This is the upper deck of a small quadcopter's frame, 100 a year; positions are in mm from the centre, x to the right and y to the rear. It ties down eight arm clamps, with M3 bolts 56 and 92 out along each diagonal and 13.5 to either side, plus an M3 lock screw on the diagonal at 56; a hard, skidding landing can push an outer clamp up with 1,300 N and pull the inner one down with 1,200 N. It also carries a battery tray (±66, ±40), four dampers for 5 mm holes in 1.5 mm sheet (±40, ±15), a computer on 58 x 23 centred at y -76, a mast (±41, -78), a 20 mm grommet (0, -104), an aerial jack (105, -25) and screw pairs for four cover brackets at (±6, 109), (±6, -123) and, on each side, (±91, 46) with (±100, 37.5), all inside a cover 119 to the sides and rear and 133 to the front.

Nearly everything here is a hole in one plane, so a flat plate cut by laser does the job without any tool. I use 6061-T6 at 1.5 mm, which is also the sheet that the dampers snap into, and anodise it against damp.

The outline is an octagon 224 wide and 245 long. Its diagonal sides lie 103 mm from the centre, just beyond the outer clamps, and the front reaches out to carry the bracket there.

The clamp bolts get 3.4 mm holes, right over the clamps' bearing faces, so the landing load goes from clamp to nut with little bending. Between the two clamps of each arm a 26 mm round window takes out metal that carries no bolt.

A 64 x 54 window in the middle and a bay behind it save more weight, and let plugs and battery leads pass to whatever lies below. Their corners are rounded to 5 mm to spare the plate sharp notches.

The part in build123d (millimetres):

```python
"""Upper plate."""

import math
from build123d import *

ARM_Z = 334
ARMS = {"front left": 225, "front right": 315, "rear right": 45, "rear left": 135}
M25_CLEAR = 2.9
M3_CLEAR = 3.4
SMA_HOLE = 6.5  # SMA bulkhead, 1/4-36
PLATE_T = 1.5
CLAMP_H = 13
CLAMP_AT, BOLT_Y = (56, 92), 13.5
UPPER_Z = ARM_Z + CLAMP_H
DECK_Z = UPPER_Z + PLATE_T
UPPER_PLAN = (112, 129, 116, 146, 8)
UPPER_WINDOWS = [(0, 0, 64, 54), (0, -48, 42, 20), (62, 0, 28, 36), (-62, 0, 28, 36), (0, -76, 46, 22), (0, 97, 70, 10)]
UPPER_BAYS = [(90, 41, 84, 16, 50)]
DECK_GROMMET, DECK_GROMMET_Y = (20, 15, 25, 2), -104  # hole, bore, flanges' diameter and thickness
WINDOW_R, ARM_WINDOW_D = 5, 26
CANOPY_ROWS = [(331, 122, 136, 122, 156, 22), (370, 119.5, 133.5, 119.5, 152.5, 22), (396, 112, 131, 111, 147, 22), (405, 106, 128, 104, 142, 20)]
DOME_Y = -78
CANOPY_WALL = 1.2
THUMB_Z, THUMB_OFFSET, THUMB_ANGLES = 357, 38, (45, 90, 135, 270)  # one at the tail, one beside each rear arm, one behind the nose
SHOE_T = 2
BRACKET_SCREWS = [(-8.5, 6), (-8.5, -6)]
DAMPERS = [(x, y) for x in (-40, 40) for y in (-15, 15)]
DAMPER_NECK = 5
COMPUTER_Y = -76
COMPUTER_SCREWS = [(x, y) for x in (-29, 29) for y in (-11.5, 11.5)]
MAST_FOOT = 41
TRAY_SCREWS = [(x, y) for x in (-66, 66) for y in (-40, 40)]  # on ears, clear of the battery and its pad
SIDE_AERIAL_AT = (105, -25)


def sin(degrees):
    return math.sin(math.radians(degrees))


def cos(degrees):
    return math.cos(math.radians(degrees))


def turned(x, y, degrees):
    return x * cos(degrees) - y * sin(degrees), x * sin(degrees) + y * cos(degrees)


def mirrored(half):
    """A closed outline from its right half."""
    return [*half, *[(-x, y) for x, y in reversed(half)]]


def rounded(corners, radius):
    face = Face(Wire.make_polygon(corners))
    return face.fillet_2d(radius, face.vertices())


def plan(side, front, rear, diagonal, radius):
    """The body's eight-sided plan, with an arm on each diagonal side."""
    return rounded(mirrored([(diagonal - front, -front), (side, side - diagonal), (side, diagonal - side), (diagonal - rear, rear)]), radius)


def windows(places, bays=()):
    """Lightening windows: rounded rectangles, and bays that widen between two arms."""
    return [*[Pos(x, y) * rounded(mirrored([(width / 2, -length / 2), (width / 2, length / 2)]), min(WINDOW_R, length / 2 - 1)) for x, y, width, length in places],
            *[Rot(0, 0, angle - 90) * rounded(mirrored([(near, start), (far, end)]), WINDOW_R) for angle, start, end, near, far in bays]]


BOLTS = [turned(at, y, angle) for angle in ARMS.values() for at in CLAMP_AT for y in (-BOLT_Y, BOLT_Y)]
DOWELS = [turned(at, 0, angle) for angle in ARMS.values() for at in CLAMP_AT]
LOCK_SCREWS = DOWELS[::2]


def wall_seat(angle, offset, size, scale):
    """A frame on the canopy's outer wall at the thumb screws' height, z pointing out."""
    low, high = CANOPY_ROWS[:2]
    slope = (low[size] - high[size]) / scale / (high[0] - low[0])
    return Rot(0, 0, angle) * Pos(low[size] / scale - slope * (THUMB_Z - low[0]), offset, THUMB_Z) * Rot(0, 90 - math.degrees(math.atan(slope)), 0)


THUMB_SEATS = [wall_seat(angle, *side) for angle, side in zip(THUMB_ANGLES, ((-THUMB_OFFSET, 4, math.sqrt(2)), (0, 3, 1), (THUMB_OFFSET, 4, math.sqrt(2)), (0, 2, 1)))]
BRACKETS = [Pos(*tuple((seat * Pos(0, 0, -CANOPY_WALL - SHOE_T)).position)[:2], DECK_Z) * Rot(0, 0, angle) for seat, angle in zip(THUMB_SEATS, THUMB_ANGLES)]


def frame_plate(outline, cutouts, holes):
    with BuildPart() as plate:
        with BuildSketch():
            add(plan(*outline))
            add(cutouts, mode=Mode.SUBTRACT)
            with PolarLocations(sum(CLAMP_AT) / 2, 4, 45):
                Circle(ARM_WINDOW_D / 2, mode=Mode.SUBTRACT)
            for spots, d in holes:
                with Locations(*spots):
                    Circle(d / 2, mode=Mode.SUBTRACT)
        extrude(amount=PLATE_T)
    return plate.part


BRACKET_SPOTS = [tuple((place * Pos(*spot)).position)[:2] for place in BRACKETS for spot in BRACKET_SCREWS]
MAST_SPOTS = [(-MAST_FOOT, DOME_Y), (MAST_FOOT, DOME_Y)]
COMPUTER_SPOTS = [(x, COMPUTER_Y + y) for x, y in COMPUTER_SCREWS]

screws = BOLTS + LOCK_SCREWS + TRAY_SCREWS + BRACKET_SPOTS + MAST_SPOTS

result = frame_plate(UPPER_PLAN, windows(UPPER_WINDOWS, UPPER_BAYS),
                   [(screws, M3_CLEAR), (COMPUTER_SPOTS, M25_CLEAR), (DAMPERS, DAMPER_NECK), ([(0, DECK_GROMMET_Y)], DECK_GROMMET[0]), ([SIDE_AERIAL_AT], SMA_HOLE)])
```
